The electrics of a desktop mill sit in its column behind an opening 36 mm wide and 172 high, in a flat back 58 mm wide, and need a cover that carries all the connections and swings out for service. It holds three round sockets with 16 mm threads and nuts 18 mm across flats, a circuit board of 34 x 66 mm with holes 26 x 58 apart, and a rubber grommet for a 20 mm hole and a 2 mm panel, through which two motor lead sets and two sensor cables leave near the top. Chips fly outside, and 40 covers are made a year.

A flat cover with round holes needs no milling: I laser-cut it from 1.9 mm 5052-H32 sheet and tumble it to take off the burrs. The thickness suits the grommet's 2 mm groove.

At 54 x 188 mm it overlaps the opening by 9 mm at the sides and 8 at the ends, which keeps chips out and leaves room for four M3 screws at ±22 and ±80 mm from its centre.

The order from top to bottom follows the cables. The grommet is at +70, beside the leads' way out. The board is centred at +23 on four standoffs. The sockets stand below it at -19, -45 and -71; their 26 mm spacing leaves about 5 mm between the corners of the nuts. With board and sockets on the same plate, their short leads do not move when it swings out.

CAD program (FreeCAD, mm):

```python
"""Connector plate."""

import FreeCAD as App
import Part
from FreeCAD import Vector

CLEARANCE = {3: 3.4, 4: 4.5, 5: 5.5, 8: 9}


def both(v):
    return (-v, v)


BLOCK_R = 4
PANEL_W = 54
PANEL_H = 188
PANEL_T = 1.9
PANEL_SCREWS = [(x, y) for x in both(22) for y in both(80)]
SOCKET_Y = (-45, -71, -19)
SOCKET_D = 16
GROMMET_Y, GROMMET_HOLE = 70, 20
BOARD_Y = 23
BOARD_SCREWS = [(x, y) for x in both(13) for y in both(29)]
PANEL_HOLES = ([(x, y, CLEARANCE[3]) for x, y in PANEL_SCREWS] + [(x, BOARD_Y + y, CLEARANCE[3]) for x, y in BOARD_SCREWS]
               + [(0, y, SOCKET_D + 0.2) for y in SOCKET_Y] + [(0, GROMMET_Y, GROMMET_HOLE)])

plate = Part.makeBox(PANEL_W, PANEL_H, PANEL_T, Vector(-PANEL_W / 2, -PANEL_H / 2, 0))
corners = [e for e in plate.Edges if abs(e.CenterOfMass.z - PANEL_T / 2) < 0.01]
plate = plate.makeFillet(BLOCK_R, corners)
for x, y, d in PANEL_HOLES:
    plate = plate.cut(Part.makeCylinder(d / 2, PANEL_T + 2, Vector(x, y, -1)))

result = plate
Part.show(result)
```
